The piston rod of an air press pushes a carrier down with up to 4.0 kN, at 8 bar, through the coupling to be designed here. The rod ends in an M20 x 1.5 thread, 40 mm long, whose upper 10 mm hold a lock nut 30 mm across flats. The carrier's flat top has a 32 mm through hole, 14.5 mm long and open below, on the press axis and four M6 threads on a 62 mm circle; because two guide rods fix the carrier's place, the coupling must be able to shift a little sideways before it is tightened, and 300 are made a year for a dry packing hall.

A round flange of 76 x 14 mm sits on the carrier, so the working stroke passes by plain contact and the screws only lift the carrier again. Over about 3,500 mm² of seat, 4.0 kN is 1.1 MPa. The diameter also gives the 12 mm washers on the 62 mm circle a full face.

Below the seat, a 30 mm boss reaches 8 mm down into the carrier's hole. It makes the bore for the rod's end 22 mm long without raising the flange.

Alignment comes from play. The 6.6 mm holes let the flange shift 0.3 mm on its M6 screws, and the boss has 1 mm of room all round, so the carrier can settle on its guides before the screws are tightened.

The part is turned from C45, with boss, seat and thread cut in one chucking so that the seat is square to the rod. It is chromed, with the thread masked.

The part in build123d (millimetres):

```python
"""Rod flange."""

import math
from build123d import *

ROD_BOSS_D, ROD_BOSS_H = 30, 8  # lengthens the rod flange's thread downward
ROD_FLANGE_D = 76
ROD_FLANGE_T = 14
ROD_FLANGE_PCD = 62
CLEAR = {3: 3.4, 4: 4.5, 5: 5.5, 6: 6.6, 8: 9, 10: 11, 12: 13.5}
CUT = Mode.SUBTRACT
MIDDLE = [(0, 0)]


def boss(d, z0, z1, at=MIDDLE, on=Plane.XY, mode=Mode.ADD):
    with Locations(*[on.location * Pos(x, y, (z0 + z1) / 2) for x, y in at]):
        Cylinder(d / 2, abs(z1 - z0), mode=mode)


def drill(d, at=MIDDLE, z0=-2000, z1=2000, on=Plane.XY):
    boss(d, z0, z1, at, on, CUT)


def polar(radius, count, start=0.0, at=(0, 0)):
    turns = [math.radians(start + k * 360 / count) for k in range(count)]
    return [(at[0] + radius * math.cos(t), at[1] + radius * math.sin(t)) for t in turns]


def rod_flange_screws():
    return polar(ROD_FLANGE_PCD / 2, 4)


with BuildPart() as flange:
    boss(ROD_FLANGE_D, 0, ROD_FLANGE_T)
    chamfer(flange.edges().filter_by(GeomType.CIRCLE), 0.5)
    boss(ROD_BOSS_D, -ROD_BOSS_H, 0)
    chamfer(flange.edges().sort_by(Axis.Z)[0], 0.5)
    drill(20)  # rod end M20 x 1.5
    drill(CLEAR[6], rod_flange_screws())

result = flange.part
```
